A robot's forearm has to carry the wrist's housing to one side of its own roll axis. Take z along that axis, from the elbow's axis. At the root it fits over a driven rim of 102 mm diameter, from z = 212 to 226, with twelve radial M4 screws at z = 221 and a slot for a 3 mm dowel at z = 223. The fixed neighbour's casting ends at z = 205, but a ring on it reaches z = 209.5 and holds a foam wiper, 103 to 109 mm across, which needs a flat face to run on at z = 210. At the far end it receives a spigot of 80 mm diameter from z = 570 to 590, parallel to z but centred at y = 152, with eight radial M4 screws and a 4 mm dowel at z = 580. Both dowels lie on the -x side, each midway between two screws. A 5 mm harness runs inside. Allow for 484 Nm of bending and 216 Nm of twist. The arm is IP54; 300 are made a year.

The two ends are parallel but 152 mm apart sideways, so the part is an S-bent tube. A bent and welded tube would need separate end rings and would pull out of line. I cast it in A356 in sand, with a core that follows the bend and opens at both ends.

The outside tapers from 112 mm at the root to 80 mm at the waist, then widens to 90 mm for the spigot. The wall is 5 mm along the bend. At the waist, 484 Nm gives 484000 / (π × 37.5² × 5) = 22 MPa. The far rim is thinner, about 4 mm, and drilled for screws; the same moment gives about 28 MPa there, without counting the spigot inside.

Machining is limited to the ends. The root bore is 102.02 mm, close enough for its screws to clamp it on the rim. The far bore is 80.12 mm, which leaves a glue line. A reamed hole at each end takes a dowel that sets the angle.

The model, in build123d:

```python
"""Forearm."""

import math
from collections import namedtuple
from dataclasses import dataclass
from functools import cache
from build123d import *

FORE_Y = 152
J4_Z = 205
FLIP = Rot(180, 0, 0)
PITCHES = {3: 0.5, 4: 0.7, 5: 0.8, 6: 1, 8: 1.25, 10: 1.5, 12: 1.75, 16: 2, 20: 1.5}
CLEAR = {3: 3.4, 4: 4.5, 5: 5.5, 6: 6.6, 8: 9, 12: 13.5}
LENGTHS = (6, 8, 10, 12, 16, 20, 25, 30, 35, 40, 45, 50, 55, 60, 65, 70, 80, 90, 100)
SLIP = 0.04
GLUE_LINE = 0.12
CLOSE = 0.02
LEAD = -0.5  # a negative corner size is a chamfer
SINK, CONE = 0.4, 2.24  # countersunk heads lie this far under a round seat, and are 2.24 d across
Holes = namedtuple("Holes", "pcd count start z d depth thread way", defaults=(0, 1))
Radials = namedtuple("Radials", "r count start z d depth thread sink", defaults=(0, 0))
Slot = namedtuple("Slot", "angle inner outer width z depth way", defaults=(1,))
Screw = namedtuple("Screw", "d length grip")
Pin = namedtuple("Pin", "d length proud")


def screw_for(d, grip, hold=1.5):
    """The shortest stock screw that passes grip and holds by hold x d."""
    return Screw(d, next(n for n in LENGTHS if n >= grip + hold * d), grip)


def tapped(pcd, count, start, z, screw, way=1):
    """Blind holes for that screw, with the tap's run-out and room under it."""
    thread = math.ceil(screw.length - screw.grip + 1.5 * PITCHES[screw.d])
    return Holes(pcd, count, start, z, screw.d, thread + math.ceil(2 * PITCHES[screw.d]), thread, way)


def angles(row):
    return [row.start + 360 * k / row.count for k in range(row.count)]


def spots(holes, z=None, way=None):
    """Where the holes enter, each with its z out of the metal."""
    turn = FLIP if (way or holes.way) < 0 else Location()
    return [Rot(0, 0, a) * Pos(holes.pcd / 2, 0, holes.z if z is None else z) * turn for a in angles(holes)]


def mouths(row, under=0):
    return [Rot(0, 0, a) * Pos(row.r - under, 0, row.z) * Rot(0, 90, 0) for a in angles(row)]


PLATE_T = 13
PILOT = 2
RING_T = 4
BOARD_T = 1.6
PROUD = 2
MOTOR_LEAD = 135
PIN_ANGLE = 180
RING_COUNT = 12
TUBE_SEAL, DISC_HUB = (2, 3.5, 0.1), 5  # section and grip of the seal between rotor and output tube; length of the brake disc's hub
HUB_KEY, KEY_SLOT = Pin(2, 6, 2.7), 3.5  # the pin in the encoder hub, and the depth of its slot in the rotor shaft's end
O_RING_ROOM = (1.4, 0.75)  # width and depth of an O-ring's recess, in cords: squeezed by 25%, filled to 75%
Plug = namedtuple("Plug", "name what width t length nose cores")
WRIST_PLUG = Plug("Wrist", "Micro-Fit 2 x 6, 8.5 A a contact", 21.6, 7.4, 8, 6.5, 3.5)
Header = namedtuple("Header", "plug flat length pegs")
UPRIGHT_WRIST = Header(WRIST_PLUG, False, 9.9, ())
Port = namedtuple("Port", "header u v")  # the latch of an upright one faces away from the u axis
Board = namedtuple("Board", "name d hole pcd motor_ring output_ring tracks heads standoff brake_r terminals phase_d notches sensor thermistor bush bridge inlet outlet")
SMALL_BOARD = Board("Small", 70, 16, 62, 50, 36, (22, 15), (0, 0), 25, 31, (-26, 10.4), 1.8, ((180, 9, 3.5), (0, 9, 3.5)), (0, 13), (95, 24), (5, 6), (-20.5, -11.5, 28),
                    (Port(UPRIGHT_WRIST, 7.5, 13.5),), (Port(UPRIGHT_WRIST, 7.5, -13.5),))


@dataclass(frozen=True)
class Drive:
    """One size of joint. z runs toward the output, from the housing's face."""

    size: int  # of the strain-wave gear
    skin: float  # radius of the links at the gap
    gap: float
    band_t: float
    m: int  # screws of the bearing, the case and the rim
    cross: tuple  # crossed-roller bearing: bore, outside, width, roller circle
    circles: tuple  # bolt circles: outer ring, inner ring, circular spline, flexspline, brake
    flange_t: float
    hub_t: float
    gear: tuple  # outside, length, width of the teeth, cup
    boss: tuple  # flexspline boss: diameter, thickness, screw, count
    tube: tuple  # outside, bore
    shaft: tuple  # journal, bore, bearing outside, seal outside
    circlip: tuple  # DIN 471: groove, thickness, outside
    stator: tuple  # outside, bore, stack, room
    motor: tuple  # continuous and peak N m, watts
    rear_t: float
    brake_d: float
    sensor: tuple  # outside, rim from, rim to, web, rim width
    board: Board
    spokes: tuple  # of the sensor: count, and the holes between them
    registers: tuple  # the gear case's spigot in the crossed-roller bearing, and the hub's in the flexspline
    tail: tuple  # the output tube's ball bearing: outside, width, number
    keep: tuple  # screws that hold the bearing to the gear case: size, length, counterbore
    pins: tuple  # dowels: casting to gear case, hub to sensor, link to sensor
    cord: float  # of the three O-rings that close the grease room

    def __post_init__(s):
        z = vars(s)
        z["z_cross"] = PROUD - s.cross[2]
        z["z_seat"] = s.z_cross - s.flange_t
        z["z_hub"] = s.z_cross - s.hub_t
        z["z_front"] = s.z_hub - s.gear[1]
        z["z_spline"] = s.z_front + s.gear[2]
        z["z_groove"] = s.z_spline + s.circlip[1] + 0.1
        z["z_nose"] = s.z_groove + TUBE_SEAL[1] + 2
        z["z_motor"] = s.z_front - PLATE_T
        z["z_stack"] = s.z_motor - (s.stator[3] - s.stator[2]) / 2
        z["z_rear"] = s.z_motor - s.stator[3]
        z["z_brake"] = s.z_rear - s.rear_t
        z["z_board"] = s.z_brake - s.board.standoff
        z["z_output_ring"] = s.z_board + 5 + RING_T
        z["z_motor_ring"] = s.z_output_ring + 1 + RING_T
        z["z_web"] = s.sensor[1] + s.sensor[3]
        z["z_pilot"] = s.z_cross + s.cross[2] / 2
        z["z_radial"] = max(s.z_web + s.m / 2 + 1, s.gap + 5.5)
        z["brake_l"] = s.z_brake - s.z_motor_ring - 1
        z["hub_d"] = math.ceil(s.circles[1] + 2.2 * s.m)
        z["rim_bore"] = s.sensor[0] - 2 * s.sensor[4]
        z["case_bore"] = s.gear[3] + 4
        z["band_w"] = s.sensor[2] - s.gap + 1
        z["band_r"] = s.skin - s.band_t
        z["lead_r"] = (s.stator[0] - s.board.bush[1]) / 2 - 1
        z["z_parts"] = s.z_board - BOARD_T
        z["z_tail"] = s.z_motor_ring - RING_T
        z["z_disc"] = s.z_brake - DISC_HUB
        z["z_end"] = s.z_tail + s.tail[1] + 1.5
        z["z_spigot"] = s.z_hub - s.boss[1] + 0.5
        z["flats"] = s.shaft[0] - 4  # across the two flats that drive the wave generator and the brake disc
        z["wiper_r"] = s.band_r - 0.5
        z["o_ring_w"], z["o_ring_h"] = (s.cord * share for share in O_RING_ROOM)
        first = 180 / RING_COUNT
        z["ring_screw"] = screw_for(s.m, s.cross[2] + s.flange_t)
        z["hub_screw"] = screw_for(s.m, s.z_web - s.z_cross, 1)
        z["flex_screw"] = screw_for(s.boss[2], s.boss[1], 1.2)
        z["tie_screw"] = screw_for(s.m, s.z_spline - s.z_brake)
        z["brake_screw"] = screw_for(3, s.brake_l - 4)
        z["rim_screw"] = screw_for(s.m, s.band_r - SINK - s.sensor[0] / 2, 1.2)
        z["ring_holes"] = tapped(s.circles[0], RING_COUNT, first, s.z_seat, s.ring_screw)
        z["hub_holes"] = Holes(s.circles[1], RING_COUNT, first, s.z_hub, s.m, s.hub_t, s.hub_t, -1)
        z["flex_holes"] = Holes(s.circles[3], s.boss[3], 180 / s.boss[3], s.z_hub, s.boss[2], s.z_pilot - s.z_hub, s.z_pilot - s.z_hub, -1)
        z["tie_holes"] = tapped(s.circles[2], RING_COUNT, first, s.z_spline, s.tie_screw, -1)
        z["brake_holes"] = tapped(s.circles[4], 3, 75, s.z_brake, s.brake_screw, -1)
        z["post_holes"] = tapped(s.board.pcd, 4, 0, s.z_brake, Screw(3, 5, 0), -1)
        z["lead_hole"] = Holes(2 * s.lead_r, 1, MOTOR_LEAD, s.z_brake, s.board.bush[1], s.rear_t + PILOT, 0, -1)
        z["web_holes"] = Holes((s.hub_d + s.rim_bore) / 2, s.spokes[0], 180 / s.spokes[0], s.z_web, s.spokes[1], s.sensor[3])
        z["keep_screw"] = Screw(*s.keep[:2], s.cross[2] - s.keep[2])
        z["keep_holes"] = Holes(s.circles[0], 3, 30, s.z_cross, s.keep[0], s.flange_t, s.flange_t)
        seat_pin, hub_pin, rim_pin = s.pins
        z["seat_dowel"] = Holes(s.circles[0], 1, PIN_ANGLE, s.z_seat, seat_pin.d - CLOSE, seat_pin.length - seat_pin.proud)
        z["case_dowel"] = s.seat_dowel._replace(z=s.z_cross, d=seat_pin.d + CLOSE, depth=s.flange_t)
        z["hub_dowel"] = Holes(s.circles[1], 1, PIN_ANGLE, s.z_hub, hub_pin.d - CLOSE, s.hub_t, 0, -1)
        z["sensor_dowel"] = s.hub_dowel._replace(z=s.z_web, d=hub_pin.d + CLOSE, depth=s.z_web - PROUD, way=1)
        z["rim_dowel"] = Radials(s.band_r, 1, PIN_ANGLE, s.sensor[2] - rim_pin.d / 2 - 1.5, rim_pin.d - CLOSE, s.band_r - s.sensor[0] / 2 + 1)
        z["rim_slot"] = Slot(PIN_ANGLE, s.rim_bore / 2, s.sensor[0] / 2, rim_pin.d + CLOSE, s.sensor[2], rim_pin.d + 2)
        z["key_hole"] = Radials(s.shaft[0] / 2 + 2.5, 1, PIN_ANGLE, s.z_end + 2, HUB_KEY.d - CLOSE, 3.5)
        z["key_slot"] = Slot(PIN_ANGLE, s.shaft[1] / 2, s.shaft[0] / 2, HUB_KEY.d + CLOSE, s.z_end, KEY_SLOT, -1)
        z["rim_holes"] = Radials(s.sensor[0] / 2, RING_COUNT, first, s.z_radial, s.m, s.sensor[4], s.sensor[4])


D25 = Drive(25, 56, 5, 1, 4, (44, 102, 15, 74), (94, 56, 75, 31, 49), 4, 7, (85, 37, 12, 63), (42, 4, 5, 10), (20, 16), (30, 22, 42, 37), (26.6, 1.5, 33), (66, 43, 18, 28), (1.07, 2.4, 400), 11, 55, (102, 7, 21, 6, 9), SMALL_BOARD,
            (24, 8.5), (84, 23), (27, 4, 6704), (3, 16, 2.5), (Pin(3, 10, 3.5), Pin(3, 30, 11), Pin(3, 8, 4.5)), 0.8)
THIN_WALL = 5
PRINT = 40
OVER = 8  # the skins run this far past their machined faces
End = namedtuple("End", "frame reach bores step holes radials dowel", defaults=((), None, (), None, None))


def collar(frame, s):
    """The end that slides over a sensor's rim; frame is the drive's. It fits so closely that its screws clamp it on the rim.
    Its dowel is pressed in from outside and enters a slot in the rim, so that the end face, on which the neighbour's wiper runs, is unbroken.
    A rubber band is then wound over the dowel and the screws."""
    row = s.rim_holes._replace(r=s.band_r, z=s.gap - s.z_radial, d=CLEAR[s.m], depth=s.band_r - s.sensor[0] / 2 + 1, thread=0, sink=CONE * s.m + 2 * SINK)
    dowel = s.rim_dowel._replace(z=s.gap - s.rim_dowel.z)
    return End(frame * Pos(0, 0, s.gap) * FLIP, (s.sensor[0] / 2 - 3, s.skin + 2), ((s.sensor[0] + (SLIP if s.board is not SMALL_BOARD else CLOSE), s.sensor[2] - s.gap),), (2 * s.band_r, s.band_w), (), row, dowel)


FORE_END = 590
FORE_R = 45
SOCKET_D = 80
SOCKET_L = 20
FORE_ROWS = [(J4_Z - 3, 0, 56, 0), (232, 1, 55.5, 4), (268, 18, 50, 24), (315, 51, 44, 34), (375, 91, 41, 31), (435, 123, 40, 24), (485, 142, 40, 16), (530, 150, 42, 7), (570, FORE_Y, FORE_R, 0), (FORE_END + OVER, FORE_Y, FORE_R, 0)]
FORE_ROOM = [(J4_Z - PRINT, 0, 48, 0), (J4_Z - 5, 0, 48, 0), (232, 1, 48, 4), *[(z, y, r - THIN_WALL, tilt) for z, y, r, tilt in FORE_ROWS[2:8]], (570, FORE_Y, 37, 0), (600, FORE_Y, 37, 0), (FORE_END + PRINT, FORE_Y, 37, 0)]
SOCKET_HOLES = Radials(SOCKET_D / 2, 8, 22.5, -SOCKET_L / 2, 4, 11, 11)
SOCKET_PIN = Pin(4, 10, 0)
SOCKET_DOWEL = Radials(SOCKET_D / 2, 1, PIN_ANGLE, SOCKET_HOLES.z, SOCKET_PIN.d - CLOSE, 11)
SOCKET_ROW = SOCKET_HOLES._replace(r=FORE_R - 1, d=CLEAR[4], depth=5, thread=0, sink=CONE * 4 + 2 * SINK)
FORE_ENDS = [collar(Pos(0, 0, J4_Z), D25), End(Pos(0, FORE_Y, FORE_END), (37, FORE_R + 2), ((SOCKET_D + GLUE_LINE, SOCKET_L + 0.5),), (2 * FORE_R - 2, SOCKET_L), (), SOCKET_ROW, SOCKET_DOWEL._replace(r=SOCKET_ROW.r, d=SOCKET_PIN.d + CLOSE, depth=5))]
DOWN = (Align.CENTER, Align.CENTER, Align.MAX)


def corners(points):
    """A closed path through (x, y, corner): a positive corner is a radius, a negative one a chamfer. Gives (x, y, radius of the arc that ends there, positive to the left)."""
    path = []
    for before, here, after in zip([points[-1], *points], points, [*points[1:], points[0]]):
        p, size = Vector(*here[:2]), here[2] if len(here) > 2 else 0
        if not size:
            path.append((p.X, p.Y, 0))
            continue
        a, b = (Vector(*before[:2]) - p).normalized(), (Vector(*after[:2]) - p).normalized()
        back = size / math.tan(math.acos(a.dot(b)) / 2) if size > 0 else -size
        start, end = p + a * back, p + b * back
        path += [(start.X, start.Y, 0), (end.X, end.Y, math.copysign(size, -a.cross(b).Z) if size > 0 else 0)]
    return path


def outline(points, plane=Plane.XY):
    path = corners(points)
    with BuildSketch(plane) as sketch:
        with BuildLine():
            for a, b in zip([path[-1], *path], path):
                if b[2]:
                    RadiusArc(a[:2], b[:2], -b[2])
                else:
                    Line(a[:2], b[:2])
        make_face()
    return sketch.sketch


def turned(points, mode=Mode.ADD, frame=Location()):
    """Revolves (radius, z, corner) about the frame's z."""
    revolve(frame * outline(points, Plane.YZ), Axis.Z.located(frame), mode=mode)


def drill(places, d, depth, thread=0):
    """Holes that run down from each place; a tapped one is plain at its major diameter."""
    with Locations(*places):
        Cylinder(d / 2, thread or depth, align=DOWN, mode=Mode.SUBTRACT)
        if 0 < thread < depth:
            Cylinder((d - PITCHES[d]) / 2, depth, align=DOWN, mode=Mode.SUBTRACT)


def drill_circle(holes, frame=Location()):
    drill([frame * p for p in spots(holes)], holes.d, holes.depth, holes.thread)


def drill_radials(row, frame=Location()):
    with Locations(*[frame * p * Pos(0, 0, 1) for p in mouths(row)]):
        if row.sink:
            Cone(0, row.sink / 2 + 1, row.sink / 2 + 1, align=DOWN, mode=Mode.SUBTRACT)
        Cylinder(row.d / 2, row.depth + 2, align=DOWN, mode=Mode.SUBTRACT)


def machine(end):
    """Faces an end of a casting, bores it, steps its outside and drills it."""
    outer, points, z = end.reach[1] + 20, [], 0
    for d, depth in end.bores:
        points += [(d / 2, z, LEAD if z == 0 else 0), (d / 2, -depth)]
        z = -depth
    inside = [(0, z), *points[::-1]]
    outside = [(end.step[0] / 2, 0, LEAD), (end.step[0] / 2, -end.step[1]), (outer, -end.step[1])] if end.step else [(outer, 0)]
    turned([*inside, *outside, (outer, 80), (0, 80)], Mode.SUBTRACT, end.frame)
    for holes in end.holes:
        drill_circle(holes, end.frame)
    for row in filter(None, (end.radials, end.dowel)):
        drill_radials(row, end.frame)


def bent_limb(rows):
    """Lofts circles (z, y, radius, tilt) along a bent spine."""
    loft([Pos(0, y, z) * Rot(-tilt, 0, 0) * Rot(0, 0, -90) * Face(Wire.make_circle(r)) for z, y, r, tilt in rows])


@cache
def forearm_skin():
    with BuildPart() as skin:
        bent_limb(FORE_ROWS)
    return skin.part


@cache
def forearm_room():
    with BuildPart() as room:
        bent_limb(FORE_ROOM)
    return room.part


def housing(skin, room, ends):
    with BuildPart() as casting:
        add(skin)
        add(room, mode=Mode.SUBTRACT)
        for end in ends:
            machine(end)
    return casting.part


@cache
def make_forearm():
    return housing(forearm_skin(), forearm_room(), FORE_ENDS)


result = make_forearm()
```
